- Second reduction in a robot vacuum's travel gearbox: 4 to 1 in, 3.75 to 1 out, at about 625 rpm.
- Runs free on a fixed 2 mm steel pin. Datum: the pin's axis, height 0 on the boss that it stands on. The lid is at 10.6 mm.
- Driven by a 10-tooth pinion, module 0.5, shifted +0.3, 12.5 mm away, between heights 2.8 and 7.1. Round that pinion stand face teeth, out to radius 8.7 and up to 3.9.
- Drives a 45-tooth gear, module 0.6, shifted -0.3, 17.1 mm away on the other side, between 7.3 and 10.2.
- A fixed sleeve, 11.8 mm across, stands on that gear's axis, below it.
- Torque: 10 mN m rated, 33 with the motor stalled. Greased, closed case.
- 100,000 a year.

The two ratios call for a 40-tooth wheel of module 0.5 and a 12-tooth pinion of module 0.6. Moulding them as one piece keeps them in line and needs no joint to carry the torque.

The heights follow from what each wheel must miss. The large wheel reaches over the neighbour's face teeth, so it starts about 0.6 mm above them. It is 2.3 mm wide and ends 0.5 mm under the output gear. Its 20.7 mm diameter leaves 0.9 mm to the sleeve. The pinion above is 3.4 mm long and covers the output gear's full width. A slim hub below, 4.4 mm long, carries the gear at that height and lengthens its bearing on the pin to 10.1 mm.

Acetal runs well on greased steel, so the 2.15 mm bore needs no bush. The pinion's teeth are shifted outward to thicken their roots, and the wheel's inward to match its driver. At stall the pinion's teeth carry 33 / 3.6 = 9 N.

The model, in CadQuery:

```python
"""Middle gear, on the pin's axis. Heights count from the floor under the robot: the boss that the gear stands on, height 0 in the brief, is at z = 41.4."""

from math import acos, cos, degrees, pi, radians, sin, tan
import cadquery as cq


def polar(r, angle, about=(0, 0)):
    return (about[0] + r * cos(radians(angle)), about[1] + r * sin(radians(angle)))


DRAFT = 1  # degrees
PIN_BORE = 2.15
SHIFT = 0.3
BACKLASH = 0.16
FAST_M = 0.5
SLOW_M = 0.6
MIDDLE_TEETH = 40
MIDDLE_PINION = 12
CASE_TOP = 52
HUB_FOOT = 41.5
HUB_D = 5
FAST_Z = 45.9
SLOW_Z = 48.2
OUTPUT_Z = (SLOW_Z + 0.5, CASE_TOP - 0.4)


def spur_outline(z, module, teeth, shift, turn=0):
    """Involute teeth of 20 degrees, one of them centred on the angle turn."""
    pitch, pressure = module * teeth / 2, radians(20)
    base, root, tip = pitch * cos(pressure), pitch + module * (shift - 1.25), pitch + module * (shift + 0.95)
    middle = (base + tip) / 2
    involute = lambda r: tan(acos(base / r)) - acos(base / r)
    half = lambda r: degrees((pi / 2 + 2 * shift * tan(pressure) - BACKLASH / 2) / teeth + involute(pitch) - involute(r))
    outline = cq.Workplane("XY", origin=(0, 0, z))
    for k in range(teeth):
        angle = turn + k * 360 / teeth
        start = polar(root, angle - half(base))
        outline = outline.lineTo(*start) if k else outline.moveTo(*start)
        outline = (
            outline.lineTo(*polar(base, angle - half(base)))
            .threePointArc(polar(middle, angle - half(middle)), polar(tip, angle - half(tip)))
            .lineTo(*polar(tip, angle + half(tip)))
            .threePointArc(polar(middle, angle + half(middle)), polar(base, angle + half(base)))
            .lineTo(*polar(root, angle + half(base)))
        )
    return outline.close()


gear = spur_outline(FAST_Z, FAST_M, MIDDLE_TEETH, -SHIFT).extrude(SLOW_Z - FAST_Z)
pinion = spur_outline(SLOW_Z, SLOW_M, MIDDLE_PINION, SHIFT, 180 / MIDDLE_PINION).extrude(OUTPUT_Z[1] - SLOW_Z)

hub_height = FAST_Z - HUB_FOOT
hub = cq.Solid.makeCone(
    HUB_D / 2 - hub_height * tan(radians(DRAFT)), HUB_D / 2, hub_height, pnt=cq.Vector(0, 0, HUB_FOOT)
)

result = (
    gear.union(pinion)
    .union(cq.Workplane(obj=hub))
    .faces(">Z")
    .workplane(origin=(0, 0, 0))
    .hole(PIN_BORE)
)
```
